Four arms of a quadcopter meet root to root under its main deck. A plate below them must clamp them against that deck.

- The arms are 14 mm wide and lie at right angles to each other. Their roots come within 3 mm of the centre.
- Each arm has M3 screws at 21.57 and 46 mm from the centre, driven from below. Their heads are 5.7 mm across. The inner four go on up through the deck and carry the circuit boards, on a 30.5 mm square.
- A rotor lifts each arm with 38 N at 215 mm from the centre.
- A payload of 1.5 kg is strapped underneath, and pulls with up to 70 N.
- The craft lands on this plate, on grass or gravel.
- Every gram counts. 3,000 are needed a year.

Clamping four arms at once calls for a cross. It is routed from 2 mm 7075-T6 and anodised, which resists scratches from landing.

Each lobe is 15 mm wide, just over the arm, and ends at 53 mm, 7 mm past the outer screw's centre. The thrust's moment about the outer screw is 38 x 169 = 6,400 N mm. Over the 24.4 mm between the screws that is about 260 N, which the plate spreads over the arm's root instead of leaving it under a 5.7 mm screw head.

The inner corners are blended at 33 mm. That ties neighbouring lobes together, so one arm's load is shared by the others, and it leaves no sharp corner to crack. The middle carries little, so an 18 mm hole lightens it. The eight screw holes are 3.2 mm, plain, with the heads outside, where they touch the ground first.

The part in OpenSCAD (millimetres):

```openscad
// Hub plate.

$fn = 192;

M3_CLEAR = 3.2;
PLATE_T = 2;
ARM_W = 14;
STACK = 30.5;  // 30.5 mm board pattern
STACK_R = STACK / sqrt(2);
ARM_BOLT_R = 46;
LOBE_R = 53;
LOBE_BLEND = 33;
HUB_WINDOW_D = 18;
LOBE_CORNER_R = 4;

module rounded_rectangle(length, width, r) {
    offset(r = r)
        square([length - 2 * r, width - 2 * r], center = true);
}

// Four lobes under the arm roots, blended into each other.
module hub_cross() {
    offset(r = -LOBE_BLEND)
        offset(delta = LOBE_BLEND)
            for (angle = [45, -45])
                rotate(angle)
                    rounded_rectangle(2 * LOBE_R, ARM_W + 1, LOBE_CORNER_R);
}

module plate() {
    linear_extrude(PLATE_T)
        difference() {
            hub_cross();
            circle(d = HUB_WINDOW_D);
            for (radius = [STACK_R, ARM_BOLT_R], angle = [45:90:315])
                rotate(angle)
                    translate([radius, 0])
                        circle(d = M3_CLEAR);
        }
}

plate();
```
